A sprocket shaft on an underwater crawler leaves its aluminium housing through a lip seal, and silt packed against that lip would soon ruin it. Outside the seal, the housing's 68 mm bore runs on for 8 mm to its end face, and the sprocket's 54 mm hub turns inside that space at 100 r/min, starting 1 mm from the seal. The ring we need fills this space and keeps the mud back, yet lets grease pumped past the seal find its way out. It carries no load, works in fresh water, and 120 are needed a year.

The ring turns an open 7 mm annulus into a narrow gap. Its bore is 55 mm, so it stands 0.5 mm off the hub all round. That keeps stones out. Silt grains, at most about 0.06 mm, would pass so wide a gap; the grease standing in it holds them back, so it is pumped full at assembly. Each greasing then pushes fresh grease through it and flushes out what silt has worked in. The ring never touches the hub, so it needs no bearing material.

It is 8 mm long and ends flush with the housing. The outside is 68.06 mm, a light press in the seal's own bore, so it needs no screws or extra groove. Chamfers of 0.5 mm on both outer edges start it straight from either side.

I turn it from 6061 bar, the housing's metal, so the wet joint makes no galvanic pair. It is anodised with the press seat masked.

CAD program (FreeCAD, mm):

```python
"""Mud ring. It closes the housing to a narrow gap round the sprocket's hub; fresh grease passes the seal and flushes the gap."""

import FreeCAD as App
import Part
from FreeCAD import Vector

PRESS_FIT = 0.02
SEAL_W = 7
HOUSING_END = 340
OUTER_SEAL = (40, 68)
OUTER_SEAL_Y = 325
SPROCKET_HUB = 54


def ring(bore, d, length, edge=0.3):
    body = Part.makeCylinder(d / 2, length)
    rims = [e for e in body.Edges if isinstance(e.Curve, Part.Circle)]
    body = body.makeChamfer(edge, rims)
    return body.cut(Part.makeCylinder(bore / 2, length + 2, Vector(0, 0, -1)))


MUD_RING_Y = OUTER_SEAL_Y + SEAL_W

result = ring(SPROCKET_HUB + 1, OUTER_SEAL[1] + 3 * PRESS_FIT, HOUSING_END - MUD_RING_Y, 0.5)
Part.show(result)
```
